This arm joins a drive wheel and a caster on one side of a delivery robot, and rocks 4 degrees each way to keep both on the floor. 3,000 a year, left and right.

Datum: pivot axis and the arm's middle plane.
- Pivot: two flanged bushes, 16 bore, 20 outside, 12 long with a 24 x 2 flange, on a journal 27.4 mm long.
- Wheel axle: 66 behind, 60 below; 15 mm round with horizontal flats 12 apart. It must come out downward. A 10 mm cap, 25 x 44, closes its seat with M6 screws 14 either side.
- Caster plate: bolts up against a face 30 below, with M8 screws 16 and 36 ahead; it ends 2 ahead.
- Centring springs, 26 mm across, on a vertical 10 mm rod 118 behind; they press on faces 13 and 29 below. Inside them, rubber stops 20 mm across on the rod meet the same faces at 4 degrees.

Room: 16 inboard, 20 outboard. Loads: 172 N at the wheel, 42.5 outboard, and 150 N at the caster, whose swivel axis is 79 ahead and 10.5 outboard, three times that in shocks; axle torque 25.5 N m.

All the interfaces lie in one plane, so the arm can be a profile laser cut from plate. I take 25 mm S235. It fits the room with at least 3.5 mm a side and gives the axle's flats a long seat: 25.5 N m on flats 9 mm wide is about 2.8 kN at their edges.

The axle enters a 15.2 mm slot from below and rests with its upper flat on the slot's roof. The leg ends 0.3 mm above the lower flat, so the cap clamps the axle before it meets the leg. In a shock the wheel bends the leg with 3 x 172 x 42.5 = 22 N m, about 7 MPa beside the slot.

Axle and caster faces are milled in one set-up, from 1 mm of stock. Plate thickness varies, so both sides are spot-faced to 23 mm under the bush flanges; the end play is then 0.4 mm. The pivot is reamed from the milled faces.

The tail's 16 mm hole gives the rod 3 mm of play. At 4 degrees the tail shifts about 2.3 mm.

CAD program (FreeCAD, mm):

```python
"""Wheel carrier. The axle goes into its slot from below; the caster's seat lies under the nose, against a shoulder.

X = 0 is the arm's middle plane; Y runs to the rear from the robot's middle, and Z up from the floor. The pivot axis lies at Y -96, Z 130.
"""

import math

import FreeCAD as App
import Part
from FreeCAD import Vector

FAR = 700
CASTER_Y = 175
CASTER_HIGH = 90
CASTER_PLATE = 64
WHEEL_D = 140
AXLE_Y = -30
AXLE_Z = WHEEL_D / 2
AXLE_D = 15
AXLE_FLATS = 12
PIVOT_Y = -96
PIVOT_Z = 130
BUSH = (20, 12)
CARRIER_THICK = 25
CARRIER_BOSS = 36
CARRIER_LEG = 44
TAIL_ZS = (101, 117)
SEAT_THICK, SEAT_END, SEAT_SCREW_YS, SEAT_STOCK, SEAT_TAP = 10, -98, (-132, -112), 1, 14
CAP_SCREW_Y = 14
CAP_PINCH = 0.3
CAP_TAP = 18
SPOT_D, SPOT_WIDE = 30, 23  # the bushes' flanges lie on spot faces, so the plate's thickness has no part in the end play
LEG_FOOT = AXLE_Z - AXLE_FLATS / 2 + CAP_PINCH
ROD_Y = 22
ROD_HOLE = 16
SPRING_D = 26
COARSE = {3: 0.5, 4: 0.7, 5: 0.8, 6: 1, 8: 1.25}


def block(x=(-FAR, FAR), y=(-FAR, FAR), z=(-FAR, 2 * FAR)):
    """A box between limits."""
    (x0, x1), (y0, y1), (z0, z1) = sorted(x), sorted(y), sorted(z)
    return Part.makeBox(x1 - x0, y1 - y0, z1 - z0, Vector(x0, y0, z0))


def figure(points):
    """A face in YZ through corners (y, z, radius)."""
    corners = [Vector(0, y, z) for y, z, _ in points]
    arcs = []
    for i, corner in enumerate(corners):
        radius = points[i][2]
        back = (corners[i - 1] - corner).normalize()
        ahead = (corners[(i + 1) % len(corners)] - corner).normalize()
        half = back.getAngle(ahead) / 2
        reach = radius / math.tan(half)
        middle = corner + (back + ahead).normalize() * (radius / math.sin(half) - radius)
        arcs.append((corner + back * reach, middle, corner + ahead * reach))
    edges = []
    for i, (start, middle, end) in enumerate(arcs):
        edges.append(Part.Arc(start, middle, end).toShape())
        edges.append(Part.LineSegment(end, arcs[(i + 1) % len(arcs)][0]).toShape())
    return Part.Face(Part.Wire(edges))


def carrier_blank():
    """A bogie as cut from plate: nose, pivot boss, leg and tail, with stock under the nose and the leg."""
    nose, low, (under, over), end = CASTER_PLATE / 2 - CASTER_Y, CASTER_HIGH + SEAT_THICK - SEAT_STOCK, TAIL_ZS, ROD_Y + SPRING_D / 2 + 3
    top, foot, front, rear = PIVOT_Z + CARRIER_BOSS / 2, LEG_FOOT - SEAT_STOCK, AXLE_Y - CARRIER_LEG / 2, AXLE_Y + CARRIER_LEG / 2
    side = [(nose, low, 1), (front, low, 20), (front, foot, 1), (rear, foot, 1), (rear, under, 10), (end, under, 2), (end, over, 2), (rear, over, 30),
        (PIVOT_Y + CARRIER_BOSS / 2, top, 30), (PIVOT_Y - CARRIER_BOSS / 2, top, 30), (nose, over + 4, 4)]
    blank = figure(side).extrude(Vector(CARRIER_THICK, 0, 0))
    return blank.translated(Vector(-CARRIER_THICK / 2, 0, 0))


def blind_tap(at, d, deep):
    """A tapped hole that runs up from a place."""
    thread = Part.makeCylinder(d / 2, deep, at)
    core = Part.makeCylinder((d - COARSE[d]) / 2, deep + 4, at)
    return thread.fuse(core).removeSplitter()


seat = CASTER_HIGH + SEAT_THICK
carrier = carrier_blank()
carrier = carrier.cut(block(y=(-FAR, SEAT_END), z=(0, seat)))
carrier = carrier.cut(block(z=(0, LEG_FOOT)))
carrier = carrier.cut(block(y=(AXLE_Y - AXLE_D / 2 - 0.1, AXLE_Y + AXLE_D / 2 + 0.1), z=(0, AXLE_Z + AXLE_FLATS / 2)))
for k in (-1, 1):
    carrier = carrier.cut(blind_tap(Vector(0, AXLE_Y + k * CAP_SCREW_Y, LEG_FOOT), 6, CAP_TAP))
for y in SEAT_SCREW_YS:
    carrier = carrier.cut(blind_tap(Vector(0, y, seat), 8, SEAT_TAP))
carrier = carrier.cut(Part.makeCylinder(ROD_HOLE / 2, FAR, Vector(0, ROD_Y, 0)))

for k in (-1, 1):
    spot = Vector(k * SPOT_WIDE / 2, PIVOT_Y, PIVOT_Z)
    carrier = carrier.cut(Part.makeCylinder(SPOT_D / 2, CARRIER_THICK - SPOT_WIDE, spot, Vector(k, 0, 0)))
carrier = carrier.cut(Part.makeCylinder(BUSH[0] / 2, CARRIER_THICK, Vector(-CARRIER_THICK / 2, PIVOT_Y, PIVOT_Z), Vector(1, 0, 0)))
for k in (-1, 1):
    spot = Vector(k * SPOT_WIDE / 2, PIVOT_Y, PIVOT_Z)
    carrier = carrier.cut(Part.makeCone(BUSH[0] / 2 + 0.5, BUSH[0] / 2 - 0.5, 1, spot, Vector(-k, 0, 0)))

result = carrier.removeSplitter()
Part.show(result)
```
